On a facade-washing drone a straight pipe carries water from a tilting brass fitting to the nozzle's quick coupler. Both neighbours have M10 × 1 female threads, at least 10 mm deep, and their mouths face each other 129 mm apart. The nozzle's tip is 56 mm beyond the coupler's mouth.

Water flows at 10 L/min and 207 bar, sometimes with detergent. Attachments weighing 2 kg may hang at the tip, and the jet pushes back along the pipe with 34 N. The threads are sealed with anaerobic sealant. Yearly need: 200.

With 10 mm screwed in at each end the pipe is 149 mm long. It is 10 mm outside, so the threads are cut straight on it, 12 mm long at both ends.

A 6 mm bore keeps the water at 5.9 m/s. The weakest place is the thread's root at the fitting's mouth, about 8.8 mm across. There 207 bar gives 57 MPa round the wall. The 2 kg, 185 mm away, add 19.6 N × 185 mm = 3.6 N m, or 70 MPa in bending. Both are well within 316 stainless, which also stands up to detergent.

It is turned from bar, bored through and passivated. Chamfers of 0.7 mm start the threads.

The part in CadQuery (millimetres):

```python
"""Lance."""

import cadquery as cq

LEAD_IN = 0.7
WATER_BORE = 6
LANCE_D = 10
LANCE_L = 149

result = (
    cq.Workplane("XY")
    .circle(LANCE_D / 2)
    .extrude(LANCE_L)
    .faces("<Z or >Z")
    .edges()
    .chamfer(LEAD_IN)
    .cut(cq.Workplane("XY").circle(WATER_BORE / 2).extrude(LANCE_L))
)
```
